Background: a balancer's pull rod slides in and out of a spring barrel as a robot's arm leans. This bearing guides the rod where it leaves the barrel.

Requirements:
- Ground steel rod, 38.1 mm in diameter, not hardened.
- It sits in a steel neck, 78 mm outside and 50 mm tall, bored to suit. The neck's floor has a 40.1 mm hole for the rod.
- Stroke 304 mm, at up to 0.36 m/s.
- The springs' 18.6 kN runs along the rod; the bearing sees only side loads from friction and misalignment.
- Grease is put in at assembly and seldom renewed.
- It must stay put without screws.

A soft steel rod with little grease asks for a bearing that won't score it. Phosphor bronze is wrong for that: it wants a hardened rod and steady grease. I chose leaded tin bronze, CuSn10Pb10, whose lead spares a soft rod when grease runs short. Side loads are small, and what matters is guiding length: the bush uses the full 50 mm of the neck, 1.3 times the rod's diameter.

The outside is 48.04 mm for a 48 mm bore. That press fit holds it without screws, and leaves the neck 15 mm of wall. The neck's floor supports the bush's end.

The bore is 38.2 mm. Pressing in can close it by up to about 0.04 mm, so at least 0.06 mm of running play remains on the rod. The end corners are chamfered 1 mm, which starts the bush in its bore and the rod in the bush.

A plain bore misses the need to run on grease that is seldom renewed: the running play holds only about 0.2 cm³, and the 304 mm stroke drags that out. So the bore has two ring grooves, 3 mm wide and 1 mm deep, 15 mm from each end. Their edges are chamfered 0.3 mm, so that they don't scrape the rod dry. Packed at assembly, they add 0.76 cm³, and leave 3.9 mm of bronze behind them.

It is turned from bronze tube, which saves boring out a solid bar.

CAD program (OpenSCAD, mm):

```openscad
// Rod bush, of leaded tin bronze CuSn10Pb10.

$fn = 180;

LEAD_IN = 1;
TIGHT = 0.04;
ROD_D = 38.1;
BUSH = [48, 50];
GROOVE = [3, 1, 15];  // the two grease grooves: width, depth, distance from the bush's ends

width = GROOVE[0];
depth = GROOVE[1];
land = GROOVE[2];
outside = BUSH[0] + TIGHT;
bore = ROD_D + 0.1;
floor_d = bore + 2 * depth;
edge = LEAD_IN;
lip = 0.3 * depth;  // chamfer on the grooves' edges
eps = 0.01;

// Half the section of the plain bush, with its corners chamfered.
module half_section() {
    ri = bore / 2;
    ro = outside / 2;
    h = BUSH[1];
    polygon([
        [ri + edge, 0], [ro - edge, 0],
        [ro, edge], [ro, h - edge],
        [ro - edge, h], [ri + edge, h],
        [ri, h - edge], [ri, edge]
    ]);
}

// Section of a grease groove, from its lower side up.
module groove_section() {
    r = bore / 2;
    polygon([
        [r - eps, -lip], [r, -lip],
        [r + lip, 0], [floor_d / 2, 0],
        [floor_d / 2, width], [r + lip, width],
        [r, width + lip], [r - eps, width + lip]
    ]);
}

rotate_extrude()
    difference() {
        half_section();
        for (z = [land, BUSH[1] - land - width])
            translate([0, z]) groove_section();
    }
```
